Two small desks on a training station share one base plate, which you are to design. It lies flat on the station's deck and carries eight pillars.

Take the plate's centre as datum.
- The deck offers two M5 threads, 10 deep, at (±160, 0).
- Pillars are 15 mm across and 74 high, with an M5 thread 12 deep in the lower end. Four stand at x = -156 and -22, y = -110 and 112. Four stand at x = 29.5 and 148.5, y = -110 and 116.
- In y there is room from -138 to 137.

The desks' tops lie 90 and 92 mm above the deck, and a student may push there with 100 N in any direction. The desktops are screwed to the pillars last, and cover most of the plate, both deck threads included. Yearly need: 100, for indoor use.

A flat plate does this job, so I laser-cut it from 8 mm 6061-T6 and add the screw seats on the mill. It measures 342 x 250, enough to stand under every pillar.

The pillars are screwed on from below. Their countersunk heads lie 0.2 mm inside the underside, so the plate rests flat on the deck. An M5 x 16 screw then reaches 8 mm into the pillar.

Two deck screws are enough because the plate is wide. A 100 N push at 92 mm gives 9.2 N m. The plate pivots on its edge, 125 mm from the screws, which then share 74 N. Their heads sit in counterbores 5.4 deep, below the surface, with 2.6 mm of plate under them. Both lie under the desktops, so the plate is screwed down before those go on.

The model, in FreeCAD:

```python
"""Rear plate."""

import FreeCAD as App
import Part
from FreeCAD import Vector

CLEAR = {2: 2.4, 2.5: 2.9, 3: 3.4, 4: 4.5, 5: 5.5, 6: 6.6}  # ISO 273 medium
CAP_HEAD = {2: 3.8, 2.5: 4.5, 3: 5.5, 4: 7, 5: 8.5, 6: 10}  # ISO 4762
SUNK_HEAD = 2.24  # ISO 10642, in diameters
MODULE_L = 342
MODULE_W = 250
MODULE_T = 8
MODULE_X = 11
REAR_Y = 138
REAR_FIXINGS = [(-160, 0), (160, 0)]
WRITING_AT = (-78, 139)
WRITING_LEGS = (134, 222)
TRACING_AT = (100, 141)
TRACING_LEGS = (119, 226)


def turned(*corners):
    """A round piece from its half section. A corner is (diameter, z)."""
    points = [Vector(d / 2, 0, z) for d, z in corners]
    half = Part.Face(Part.makePolygon(points + points[:1]))
    return half.revolve(Vector(0, 0, 0), Vector(0, 0, 1), 360)


def drill(d, depth):
    return Part.makeCylinder(d / 2, depth, Vector(0, 0, -depth))


def countersink(m, depth, sink=0.0):
    head, bore = SUNK_HEAD * m + 2 * sink, CLEAR[m]
    return turned((0, -depth), (bore, -depth), (bore, (bore - head) / 2), (head + 0.4, 0.2), (0, 0.2))


def counterbore(m, depth):
    return drill(CLEAR[m], depth).fuse(drill(CAP_HEAD[m] + 1, m + 0.4))


FLIP = App.Rotation(Vector(1, 0, 0), 180)


def corners(length, width, at=(0, 0)):
    return [(at[0] + x * length / 2, at[1] + y * width / 2) for x in (-1, 1) for y in (-1, 1)]


def spots(points, z=0.0, down=False):
    return [App.Placement(Vector(x, y, z), FLIP if down else App.Rotation()) for x, y in points]


REAR_LEGS = corners(*WRITING_LEGS, WRITING_AT) + corners(*TRACING_LEGS, TRACING_AT)


def relative(points, origin):
    return [(x - origin[0], y - origin[1]) for x, y in points]


y = REAR_Y
fixings = REAR_FIXINGS
legs = REAR_LEGS

plate = Part.makeBox(MODULE_L, MODULE_W, MODULE_T, Vector(-MODULE_L / 2, -MODULE_W / 2, 0))
plate = plate.makeFillet(1.5, [e for e in plate.Edges if e.BoundBox.ZLength > MODULE_T / 2])

tool = counterbore(5, MODULE_T)
for spot in spots(fixings, MODULE_T):
    plate = plate.cut(tool.transformed(spot.toMatrix()))

tool = countersink(5, MODULE_T, 0.2)
for spot in spots(relative(legs, (MODULE_X, y)), down=True):
    plate = plate.cut(tool.transformed(spot.toMatrix()))

result = plate.removeSplitter()
Part.show(result)
```
